- Side wall inside a floor robot: carries power electronics, deck and covers, and the robot hangs from it when hoisted.
- Datum: wall's outer face; y from the robot's middle, z from the floor, mm.
- Chassis tube: top z 238; M8 at y 0, ±160, 20 outboard. Deck underside: z 591.3.
- Hoisting bosses: neck 25, y ±231, 18 outboard; 1.2 kN each, up to 30° off plumb.
- End shells: inside y ±328.5; M5 18 outboard, z 300, 530.
- M5 on the wall (beams and ledge bring their own nuts): beams y −195 (z 567), −92, 268 (z 569), each ±11; y 306.5, z 300 and 435, each ±11; ledge y −10, 190, z 569; brackets y ±260, z 300, 530; drive plate 220 x 282 about (−80, 405). The tips of the drives' M4 screws may stand out behind that plate, at y −137, −23, z 281, 389, 421, 529.
- M4: isolator 94 x 48 about (150, 515); contactors z 338 ±29, y 115, 175; fuse y 145 ±45, z 275.
- M3: boards 90 x 60 about (145, 425), (−250, 420).
- Cables cross near y 63.
- 120 a year.

A tray folded from one 3 mm sheet gives a wall for the electronics and flanges for everything round it. The flanges point outward, so all the units but one board sit in an open tray that can be reached from the robot's side.

- Top and bottom flanges are 40 wide and 600 long. The end flanges are 34 wide and run only from z 272 to 556, so the folds never meet at the corners.
- Hoisting sets the material. I estimate 150 MPa, still to be tested; S355 leaves more than twice that, S235 only 1.6 times.
- The top flange has a 15 mm hole above each foot screw for the driver.
- Two windows, 42 x 130, pass the cables.

The sheet is laser-cut with its holes; only those for the two hoisting bosses are drilled. Pressed-in nuts and standoffs make the threads that 3 mm sheet can't hold.

The model, in CadQuery:

```python
"""Left frame. The wall's outer face lies on x = 0 with x outboard, and z is the height above the floor; y runs opposite to the brief's y."""

import cadquery as cq

LENGTH = 660
SKIN = 1.5
Z_DECK = 595
END = LENGTH / 2
END_IN = END - SKIN
COVER_Z = (300, 530)
DECK_WALL = 3.7
Z_UNDER_DECK = Z_DECK - DECK_WALL
CONSOLE_T = 2
Z_PLATE = 170
PLATE_T = 8
Z_FLOOR = Z_PLATE + PLATE_T
TUBE_H = 60
TUBE_X = 370
Z_TUBE = Z_FLOOR + TUBE_H
FRAME_X, FRAME_T, FRAME_FLANGE, FRAME_HALF, FRAME_EAR, FRAME_EAR_Z = 350, 3, 40, 300, 34, (272, 556)
FRAME_SCREW_Y = (-160, 0, 160)
SHELL_SCREW_X = 368
LIFTING_Y = 231
LIFTING_BOSS = (36, 24)
LIFTING_NECK = 25
WINDOW_Y, WINDOW_Z, WINDOW, WINDOW_R = 63, (330, 480), (42, 130), 12  # cable windows in the side frames
BEAM_SCREW = 11
BEAM_SCREW_DROP = 22
CROSS_BEAMS = [(-195, Z_UNDER_DECK - CONSOLE_T), (-92, Z_UNDER_DECK), (268, Z_UNDER_DECK)]  # under the deck: y and top
SHELL_BEAMS = (300, 435)  # heights of the same beam behind the front shell; the rear stays open for the battery
LEDGE_SCREW = 100
BRACKET_SCREW_Y = 260
LIFT_Y = 90
HEAT_PLATE_AT = (-80, 405)
HEAT_PLATE_SCREWS = (220, 282)
DRIVE_GRID = (114, 140)
BOARD_HOLES = (90, 60)
BRAKE_BOARD_AT, SIGNAL_BOARD_AT = (145, 425), (-250, 420)  # the left signal board faces inward
DRIVE_EARS = [(0, -54), (0, 54)]
UNITS = {  # holes in its ears, and where it sits
    "isolator": dict(ears=[(x, y) for x in (-47, 47) for y in (-24, 24)], at=[(150, 515)]),
    "contactor": dict(ears=[(0, -29), (0, 29)], at=[(115, 338), (175, 338)]),
    "fuse": dict(ears=[(-45, 0), (45, 0)], at=[(145, 275)]),
}
CLEAR = {5: 5.5, 8: 9}
CLINCH = {4: 5.4, 5: 6.4}  # shank
STANDOFF_D = 4.2
SIDES = (-1, 1)


def grid(size, x=0, y=0):
    """The four corners of a rectangular hole pattern."""
    return [(x + i * size[0] / 2, y + j * size[1] / 2) for i in SIDES for j in SIDES]


DRIVE_SCREWS = [(x + u, y + v) for x, y in grid(DRIVE_GRID) for u, v in DRIVE_EARS]

side = -1
back, t = -FRAME_T, FRAME_T

# web with its top and bottom flanges
height = Z_UNDER_DECK - Z_TUBE
flanges = (
    cq.Workplane("XY", origin=(back, 0, Z_TUBE))
    .box(FRAME_FLANGE - back, 2 * FRAME_HALF, height, centered=(False, True, False))
    .edges("|Y and <X")
    .fillet(2 * t)
    .cut(
        cq.Workplane("XY", origin=(0, 0, Z_TUBE + t))
        .box(FRAME_FLANGE, 2 * FRAME_HALF, height - 2 * t, centered=(False, True, False))
        .edges("|Y and <X")
        .fillet(t)
    )
)

# web with its end ears
ear_height = FRAME_EAR_Z[1] - FRAME_EAR_Z[0]
ears = (
    cq.Workplane("XY", origin=(back, 0, FRAME_EAR_Z[0]))
    .box(FRAME_EAR - back, 2 * END_IN, ear_height, centered=(False, True, False))
    .edges("|Z and <X")
    .fillet(2 * t)
    .cut(
        cq.Workplane("XY", origin=(0, 0, FRAME_EAR_Z[0]))
        .box(FRAME_EAR, 2 * (END_IN - t), ear_height, centered=(False, True, False))
        .edges("|Z and <X")
        .fillet(t)
    )
)
frame = flanges.union(ears)

windows = (
    cq.Workplane("YZ")
    .pushPoints([(side * WINDOW_Y, z) for z in WINDOW_Z])
    .rect(*WINDOW)
    .extrude(back)
    .edges("|X")
    .fillet(WINDOW_R)
)
frame = frame.cut(windows)

# flange and ear holes
flange_x = TUBE_X - FRAME_X
flange_screws = [(flange_x, y) for y in FRAME_SCREW_Y]
bottom = cq.Workplane("XY", origin=(0, 0, Z_TUBE))
top = cq.Workplane("XY", origin=(0, 0, Z_UNDER_DECK))
frame = (
    frame.cut(bottom.pushPoints(flange_screws).circle(CLEAR[8] / 2).extrude(t))
    .cut(top.pushPoints(flange_screws).circle(15 / 2).extrude(-t))  # driver's way to the foot screws
    .cut(
        top.pushPoints([(LIFTING_BOSS[0] / 2, k * LIFTING_Y) for k in SIDES])
        .circle(LIFTING_NECK / 2)
        .extrude(-t)
    )
    .cut(
        cq.Workplane("XZ")
        .pushPoints([(SHELL_SCREW_X - FRAME_X, z) for z in COVER_Z])
        .circle(CLINCH[5] / 2)
        .extrude(END, both=True)
    )
)

# web holes
beams = [(y + k * BEAM_SCREW, z - BEAM_SCREW_DROP) for y, z in CROSS_BEAMS for k in SIDES]
beams += [(END_IN - BEAM_SCREW_DROP, z + k * BEAM_SCREW) for z in SHELL_BEAMS for k in SIDES]
ledge = [(LIFT_Y + k * LEDGE_SCREW, Z_UNDER_DECK - BEAM_SCREW_DROP) for k in SIDES]
tips = [(HEAT_PLATE_AT[0] + y, HEAT_PLATE_AT[1] + z) for y, z in DRIVE_SCREWS]  # room for the drive screws' tips
unit_nuts = [(y + side * u, z + v) for unit in UNITS.values() for y, z in unit["at"] for u, v in unit["ears"]]
plate = grid(HEAT_PLATE_SCREWS, *HEAT_PLATE_AT)
brackets = [(k * BRACKET_SCREW_Y, z) for k in SIDES for z in COVER_Z]
standoffs = grid(BOARD_HOLES, *SIGNAL_BOARD_AT) + grid(BOARD_HOLES, *BRAKE_BOARD_AT)
for d, points in (
    (CLEAR[5], beams + ledge + tips),
    (CLINCH[4], unit_nuts),
    (CLINCH[5], plate + brackets),
    (STANDOFF_D, standoffs),
):
    frame = frame.cut(
        cq.Workplane("YZ").pushPoints([(side * y, z) for y, z in points]).circle(d / 2).extrude(-t)
    )

result = frame
```
